- Fixed axle for two gears of a servo that turn at different speeds, one above the other.
- Heights from the deck:
  - lower gear: bore 1.5 mm, 0 to 3.1 mm, with a 0.2 mm lead-in above; needs about 0.06 mm of play
  - upper gear: reamed bore 2 mm, 3.35 to 8.55 mm, with a 0.3 mm lead-in below; needs about 0.01 mm of play
- Seats: a 1.45 mm hole 2.5 mm deep in the deck, with a 0.2 mm lead-in, and a 2 mm reamed hole in the cover from 8.6 to 10.4 mm, with a 0.3 mm lead-in, narrowing to 1.8 mm up to 10.9 mm.
- Stall load: 146 N at 4.9 mm and 85 N at 7.6 mm, their directions 40° apart.
- It must come out by hand once the cover is off.
- Greased; 3,000 a year.

Two bores on one axis call for a stepped pin: 1.44 mm below and 1.99 mm above. Both ends are push fits. Deck and cover trap the 13 mm length, so nothing else has to hold it.

The thin part is the weak one. At stall the deck takes about 74 N. The thin part ends 3.1 mm above the edge of that seat, where the stress is 74 x 3.1 / 0.293 ≈ 780 MPa. A sharp step there would multiply that. An R1 blend, 0.69 mm long, joins the diameters instead. It lies between the working lengths of the two bores, where neither gear touches it.

Hardened 100Cr6 carries the stress and gives the gears a hard running surface. The pin is turned from wire, hardened, and ground with one formed wheel, which keeps both diameters and the blend on one axis. Chamfers of 0.3 mm lead each end into its seat.

The part in FreeCAD (millimetres):

```python
"""Centre pin, thin end down. z = 0 is its lower end, 2.5 mm below the deck."""

from math import asin, cos, sin, sqrt
import FreeCAD as App
import Part
from FreeCAD import Vector

LEAD_IN = 0.3
GEAR_1_BORE, GEAR_1_PLAY = 1.5, 0.06  # this bore is too small to grind after hardening
GEAR_BORE, PIN_PLAY = 2, 0.01  # reamed bushes and seats on ground steel
PIN_TIP_D, PIN_D = GEAR_1_BORE - GEAR_1_PLAY, GEAR_BORE - PIN_PLAY
CENTRE_PIN_L, PIN_TIP_L = 13, 5.4
PIN_BLEND_R = 1  # the thin end runs into the thick one without a notch, between the bores of the two gears
PIN_BLEND_L = sqrt(PIN_BLEND_R**2 - (PIN_BLEND_R - (PIN_D - PIN_TIP_D) / 2) ** 2)

thin, thick = PIN_TIP_D / 2, PIN_D / 2
blend_start, blend_end = Vector(thin, 0, PIN_TIP_L), Vector(thick, 0, PIN_TIP_L + PIN_BLEND_L)
half_angle = asin(PIN_BLEND_L / PIN_BLEND_R) / 2
blend_mid = blend_start + Vector(1 - cos(half_angle), 0, sin(half_angle)) * PIN_BLEND_R

outline = Part.makePolygon([
    blend_end,
    Vector(thick, 0, CENTRE_PIN_L - LEAD_IN),
    Vector(thick - LEAD_IN, 0, CENTRE_PIN_L),
    Vector(0, 0, CENTRE_PIN_L),
    Vector(0, 0, 0),
    Vector(thin - LEAD_IN, 0, 0),
    Vector(thin, 0, LEAD_IN),
    blend_start,
])
blend = Part.Arc(blend_start, blend_mid, blend_end).toShape()
profile = Part.Face(Part.Wire(outline.Edges + [blend]))
pin = profile.revolve(Vector(0, 0, 0), Vector(0, 0, 1), 360)

result = pin
Part.show(result)
```
